- Joins a hydraulic cylinder's eye to a pair of lugs and lets it swing slowly.
- Lugs: 8 thick, outer faces 58 apart, 42 between them, bored 16.
- Eye: 41 wide, bored 16, in the middle.
- Load: up to 7.3 kN across the pin.
- Securing it must not squeeze the lugs onto the eye, which has 1 mm of side play in all.
- A depot mechanic takes it out with ordinary spanners; it must not work loose.
- Indoor use, some damp. 600 a year.

A shouldered pin answers the squeezing problem. The shank is 57.9 long, 0.1 less than the lugs measure over their outer faces. A nut and washer on the M12 end can draw the lugs in by 0.1 at most before the washer lands on the shoulder, so the eye keeps its play. The thread is 21 long, enough for a washer and a full lock nut.

The shank is 15.9 in bores of 16. Shear is 3.65 kN on 199 mm², 18 MPa. Bending matters more: with the load spread over the eye and the lugs 50 apart between centres, it is about 54 N m, or 136 MPa. C45 takes that with room.

It is turned from 22 mm hexagon bar, so an 8 mm length of the bar is left as a head for the spanner. A centre hole in the threaded end takes the tailstock during turning. Zinc plating keeps rust off.

The model, in FreeCAD:

```python
"""Clevis pin."""

import math
import FreeCAD as App
import Part
from FreeCAD import Vector

PLATE_T = 8
CENTRE_HOLE, CENTRE_TAPER = 3, math.tan(math.radians(30))  # the 60 degree hole for the tailstock
G18, G14 = 9.73, 13.16  # ISO 228 pipe threads G1/8 and G1/4
PITCH = {2: 0.4, 3: 0.5, 4: 0.7, 5: 0.8, 6: 1, 8: 1.25, 12: 1.75, 16: 2, G18: 0.907, G14: 1.337}
STUD_D, STUD_L = 16, 26  # defaults of stud_end; this pin gives its own
LUG_GAP = 42
EYE_BORE = 16
LUG_OUT = LUG_GAP / 2 + PLATE_T
CLEVIS_D, CLEVIS_L, CLEVIS_AF, CLEVIS_HEAD, CLEVIS_THREAD, CLEVIS_STUD = EYE_BORE - 0.1, 2 * LUG_OUT - 0.1, 22, 8, 12, 21


def hexagon(flats, z=0):
    radius = flats / 2 / math.cos(math.radians(30))
    corners = [Vector(radius * math.cos(math.radians(60 * i)), radius * math.sin(math.radians(60 * i)), z) for i in range(6)]
    return Part.Face(Part.makePolygon(corners + corners[:1]))


def half_section(points):
    """Radii and heights, to be revolved about z."""
    corners = [Vector(r, 0, z) for r, z in points]
    return Part.Face(Part.makePolygon(corners + corners[:1]))


def stud_end(shank, z, thread=STUD_D, length=STUD_L, centred=False):
    """From a shank at z over its shoulder to the tip; the thread runs out under the washer."""
    lead, tip = 0.75 * PITCH[thread], z + length
    face = [(CENTRE_HOLE * CENTRE_TAPER, tip), (0, tip - CENTRE_HOLE)] if centred else [(0, tip)]
    return [(shank / 2, z - 0.5), (shank / 2 - 0.5, z), (thread / 2, z), (thread / 2, tip - lead), (thread / 2 - lead, tip), *face]


flats = CLEVIS_AF
head = CLEVIS_HEAD
d = CLEVIS_D
length = CLEVIS_L
thread = CLEVIS_THREAD
stud = CLEVIS_STUD

origin, axis = Vector(0, 0, 0), Vector(0, 0, 1)

piece = hexagon(flats, -head).extrude(Vector(0, 0, head))
cone = half_section([(0, -head), (flats / 2 - 0.5, -head), (flats, -head + flats / 2 + 0.5), (0, -head + flats / 2 + 0.5)])
piece = piece.common(cone.revolve(origin, axis, 360))
pin = half_section([(0, 0), (d / 2, 0), *stud_end(d, length, thread, stud, centred=True)])
piece = piece.fuse(pin.revolve(origin, axis, 360)).removeSplitter()

result = piece
Part.show(result)
```
